To find the zero of a robot's base axis, a gauge on the fixed side presses a small pin radially inward, with a few newtons, into a notch on the turning side. This part carries the notch. It hangs from the underside of a steel deck, and the notch lies 126 mm below that face with its mouth 286 mm from the axis. The part fills a gap about 42 mm wide between two guard sheets, whose outsides are also at 286 mm. The fixed drum's upper edge passes 140 mm below the deck, directly under the part, and must not touch it. Dust and coolant reach this place. One per robot makes 1,500 a year.

A flat bar of S235, laser-cut from 8 mm plate and welded to the deck by its upper end, is enough here. It is 40 mm wide, so it closes the gap between the guards with about 1 mm left on each side. Its outer face is flush with theirs.

The bar is 137 mm long and stops 3 mm above the drum. That leaves 9 mm of steel below the notch. A probe force of 5 N bends the 8 mm section by about 0.01 mm, and in the radial direction, where it does not shift the zero.

The notch is a drilled cone 4 mm across. A cone centres the pin from both sides, which a plain hole with play would not do. The lower corners are rounded by 2 mm.

The part in CadQuery (millimetres):

```python
"""Notch bar. The origin lies on its inner face, level with the notch; x points up to the deck, z outward from the robot's axis."""

import cadquery as cq


def gauge_notch(z):
    """The cone that a gauge's pin drops into."""
    d, depth = 4, 0.2
    r = d / 2
    return (
        cq.Workplane("XZ", origin=(0, 0, z))
        .polyline([(0, 0), (r, 0), (r, -depth), (0, -depth - 0.6 * r)])
        .close()
        .revolve(360, (0, 0), (0, 1))
    )


DECK_Z = 505  # the deck's upper face
DRUM_TOP = 350
LUG_T = 8
DECK_T = 15
DECK_LOW = DECK_Z - DECK_T
GAUGE_Z = 364
A1_NOTCH = gauge_notch(LUG_T)

low, top = DRUM_TOP + 3 - GAUGE_Z, DECK_LOW - GAUGE_Z

result = (
    cq.Workplane("XY", origin=(low, 0, 0))
    .box(top - low, 40, LUG_T, centered=(False, True, False))
    .edges("|Z and <X")
    .fillet(2)
    .cut(A1_NOTCH)
)
```
